On a folding drone, this member carries one motor out from the hinge. Distances are from its inner end.
- A socket with a 25.1 mm bore grips the first 34.5 mm. A 3 mm spring pin crosses it level, at 13.5 mm.
- The motor's axis is at 284 mm and pulls up with 25 N.
- The motor mount clamps round a 25 mm diameter at 255.5 and 312.5 mm. At each place a 2 mm peg enters from above and another from below, to stop the mount rolling.
- Each clamp is about 5 mm wide. The outer end must stay open, for plugging in the leads.
- Two 3.4 mm power leads, a signal pair and their end connectors run inside, the largest being 10.5 x 4 mm.
- The whole frame is short of mass allowance, so every gram counts.
- Quantity: 1,800 a year.

Bending at the socket's mouth settles the section: 25 N x 249.5 mm = 6.2 N·m. A round tube, 25 mm outside with a 1 mm wall, has a section modulus of 435 mm³ and sees 14 MPa. Its 23 mm bore has ample room for the leads.

I use phenolic laminate tube, bought to diameter and sawn to 315 mm, where it ends flush with the outer clamp. Aluminium of the same size would weigh about twice as much. The laminate is softer: at 7 GPa the motor rises about 3.4 mm at full thrust, which I accept.

The pin hole and the peg holes are at right angles to each other and are drilled in one jig, because together they set the motor's axis upright. The peg holes are 2.1 mm, for a free fit. The outer pair is centred only 2.5 mm from the tube's end, so the drill must not split the edge there.

The model, in CadQuery:

```python
"""Arm tube, along z from its inner end, with the vertical along x. Drilled in one jig for the socket's pin and the clamps' pegs, which sets the motor's axis.
TUBE_X, TUBE_PIN_X and MOTOR_X are measured from the hinge's pivot, 10.5 mm inward of the tube's inner end."""

import cadquery as cq

TUBE_D, TUBE_WALL = 25, 1
ARM_L = 315
TUBE_X = 10.5
TUBE_PIN_X = 24
TUBE_PIN_D = 3
MOUNT_SCREWS = (57, 31)
PEG_HOLE = 2.1
MOTOR_X = TUBE_X + ARM_L - MOUNT_SCREWS[0] / 2 - 2.5
PEG_PLACES = [MOTOR_X - TUBE_X + s * MOUNT_SCREWS[0] / 2 for s in (-1, 1)]


def tube(d, length, wall):
    return cq.Workplane("XY").circle(d / 2).circle(d / 2 - wall).extrude(length)


pin_hole = (
    cq.Workplane("XZ")
    .center(0, TUBE_PIN_X - TUBE_X)
    .circle(TUBE_PIN_D / 2)
    .extrude(TUBE_D, both=True)
)
peg_holes = (
    cq.Workplane("YZ")
    .pushPoints([(0, z) for z in PEG_PLACES])
    .circle(PEG_HOLE / 2)
    .extrude(TUBE_D, both=True)
)

result = tube(TUBE_D, ARM_L, TUBE_WALL).cut(pin_hole).cut(peg_holes)
```
